Behind the column head of an X-ray stand, a lift motor hangs over a deck with electrical units, and they need a cover that keeps fingers out and lets heat escape. Take the deck's top and front edge as datum. The deck is 300 mm long and 389 mm wide over its folded skirts, which hold M5 nuts 18 mm below the top, 90 and 218 mm behind the front edge, on both sides. The motor reaches 152 mm above the deck and enters from the front, where another cover ends 13 mm ahead of the deck. The outer ends of its supporting ribs reach 58 mm below the deck. The wall stands 321 mm behind the front edge. The cover carries no load, is wiped with disinfectant and must come off for service. Yearly need: 120.

With no load to carry, 1.5 mm DC01 sheet is enough. It is laser-cut, folded, welded at its two rear corners and powder-coated, so it can be wiped, and it needs no tool of its own.

The shape is a box open below and in front: below so that it lifts off upward, in front because the motor reaches in from there. It is 314 mm long, 394 mm wide and 226 mm high. The width leaves 391 mm inside, which gives 1 mm of play on each side of the deck's skirts. At 392 mm the inside would be exactly the deck's 389 mm, and with the coating and the folds' tolerance the cover wouldn't slip on. Four M5 screws draw the sides in and hold it with no brackets. The top clears the motor by about 14.5 mm, and the sides hang 58 mm below the deck to hide the ribs' ends. The back stays 16 mm off the wall.

Air passes through fifteen slots in the back and fifteen in one side, about 59 cm² each. The side group still works if the narrow gap at the wall is poor. Slots 5 mm wide keep fingers out. So does the front: the cover starts 9 mm ahead of the deck, which leaves a 4 mm slit to the other cover. If it were 5 mm shorter, the slit would be 9 mm, and a slim finger could enter it. The top is level with the other cover's, 168 mm above the deck. The motor would allow it 7 mm lower, but that step would widen the slit there to almost 7 mm.

The model, in CadQuery:

```python
"""Rear cover. Built lying on its top, with +x toward the wall: the deck's front edge is at x = -148, and its top at z = 168.

REAR_COVER_X, REAR_COVER_Z and REAR_COVER_SCREWS are places on the stand, where that edge is at x = 197 and that top at z = 2060.
"""

import math

import cadquery as cq

CLEAR = {3: 3.4, 4: 4.5, 5: 5.5, 6: 6.6, 8: 9, 10: 11, 12: 13.5}
COVER_T = 1.5
WELD_GAP = 0.2
REAR_COVER_X, REAR_COVER_W, REAR_COVER_Z = (188, 502), 394, (2002, 2228)  # 4 mm behind the other cover, and level with its top
REAR_COVER_SCREWS = [(287, 2042), (415, 2042)]


def bend(plane, start, length, t):
    """The round of a bend of radius t, from a sheet on the plane's x axis that ends at start, up to a wall along its y axis."""
    s = math.sqrt(0.5)
    return (
        plane.moveTo(start, 0)
        .threePointArc((start + 2 * t * s, 2 * t * (1 - s)), (start + 2 * t, 2 * t))
        .lineTo(start + t, 2 * t)
        .threePointArc((start + t * s, 2 * t - t * s), (start, t))
        .close()
        .extrude(length)
    )


def tray(length, width, height, t):
    """A folded box on z = 0, open at the top and at -x."""
    x, y = length / 2 - 2 * t, width / 2 - 2 * t
    x0 = -length / 2
    floor = cq.Workplane("XY").box(x - x0, 2 * y, t, centered=(False, True, False)).translate((x0, 0, 0))

    reach = x + 2 * t
    side = (
        cq.Workplane("XZ", origin=(0, width / 2, 0))
        .polyline([(x0, 2 * t), (x, 2 * t), (reach, 4 * t), (reach, height), (x0, height)])
        .close()
        .extrude(t)
        .union(bend(cq.Workplane("YZ", origin=(x0, 0, 0)), y, x - x0, t))
    )

    reach = y + t - WELD_GAP
    end = (
        cq.Workplane("YZ", origin=(length / 2 - t, 0, 0))
        .polyline([(-y, 2 * t), (y, 2 * t), (reach, 3 * t), (reach, height), (-reach, height), (-reach, 3 * t)])
        .close()
        .extrude(t)
        .union(bend(cq.Workplane("XZ", origin=(0, y, 0)), x, 2 * y, t))
    )
    return floor.union(side).union(side.mirror("XZ")).union(end)


length = REAR_COVER_X[1] - REAR_COVER_X[0]
cover = tray(length, REAR_COVER_W, REAR_COVER_Z[1] - REAR_COVER_Z[0], COVER_T)

screws = (
    cq.Workplane("XZ", origin=(0, REAR_COVER_W / 2, 0))
    .pushPoints([(x - sum(REAR_COVER_X) / 2, REAR_COVER_Z[1] - z) for x, z in REAR_COVER_SCREWS])
    .circle(CLEAR[5] / 2)
    .extrude(REAR_COVER_W)
)
cover = cover.cut(screws)

# vents in the back and in the side at -Y
for plane, origin in (("YZ", (length / 2, 0, 70)), ("XZ", (0, -REAR_COVER_W / 2, 70))):
    vents = cq.Workplane(plane, origin=origin).rarray(94, 14, 3, 5).slot2D(80, 5).extrude(-COVER_T)
    cover = cover.cut(vents)

result = cover
```
